A water pouch and a small pump stand in a film-lined card box on a rover's tail. Design the piece that holds them, and the box itself, through a parachute drop.

Datum: the middle of the box's floor, x forward, y left.

- Room inside: 33 x 73 mm.
- Pouch: x ±15, y -22.5 to 13.5; its cap reaches a height of 48 mm.
- Pump: 20 mm diameter, 51 mm high, at x 5, y 24. A 6 mm hose leaves its top; another leaves its side at a height of 45 mm, toward the pouch. Its leads rise at x -9.5, y 17.
- Fixing: 2.9 mm tapping screws, 13 mm long with 5.6 mm heads, go through the floor at x -9.5, y ±27.5 into the frame below.
- Pouch and pump weigh 65 g together and can be thrown up at 400 m/s².
- Splashes; one a year.

The screws are at the bottom of a deep box and the load is at the top, so I join the two with a roof on two hollow legs. Printed in PA12 it is one piece.

The legs are 9 mm thick and 51 mm high, which sets the roof on the pump's top. They stand in the gaps beside pouch and pump. Each screw drops down a 6.4 mm well and clamps a 3 mm floor, and with it film and card, to the frame.

The roof is 30 x 66 mm and 2 mm thick. Thrown up, 65 g pushes with 26 N. Across 55 mm between the legs that is about 18 N/mm² in a plain roof, well within PA12's strength.

A collar 2.5 mm deep holds the pump's head upright and ends 0.5 mm above the side hose. An 8 mm hole passes the upper hose and a 9 mm hole the leads.

The model, in build123d:

```python
"""Tank holder. A roof on two hollow legs; their screws hold pouch, pump, liner and box down on the tail frame."""

from build123d import *

RIGHT, LEFT = SIDES = (-1, 1)
UP = (Align.CENTER, Align.CENTER, Align.MIN)
M3_CLEAR = 3.4
PRINT_PLAY = 0.2
HOSE_D = 6
POUCH_L = 30
PUMP_AT = (5, 24)
PUMP_D = 20
PUMP_L = 51
ROOF_T, ROOF_W, COLLAR_H, LEG_D, LEG_FLOOR, LEAD_HOLE = 2, 66, 2.5, 9, 3, ((-9.5, 17), 9)
TANK_SCREWS = [(-9.5, side * 27.5) for side in SIDES]

with BuildPart() as holder:
    with BuildSketch(Plane.XY.offset(PUMP_L)):
        RectangleRounded(POUCH_L, ROOF_W, 2)
    extrude(amount=ROOF_T)
    with BuildSketch(Plane.XY.offset(PUMP_L)):
        with Locations(PUMP_AT):
            Circle(PUMP_D / 2 + 3)
            Circle(PUMP_D / 2 + PRINT_PLAY, mode=Mode.SUBTRACT)
        RectangleRounded(POUCH_L, ROOF_W, 2, mode=Mode.INTERSECT)
    extrude(amount=-COLLAR_H)
    with Locations(*TANK_SCREWS):
        Cylinder(LEG_D / 2, PUMP_L, align=UP)
    with Locations((0, 0, PUMP_L + ROOF_T)):
        with Locations(*TANK_SCREWS):
            CounterBoreHole(M3_CLEAR / 2, LEG_D / 2 - 1.3, PUMP_L + ROOF_T - LEG_FLOOR)
        with Locations(PUMP_AT):
            Hole(HOSE_D / 2 + 1)
        with Locations(LEAD_HOLE[0]):
            Hole(LEAD_HOLE[1] / 2)

result = holder.part
```
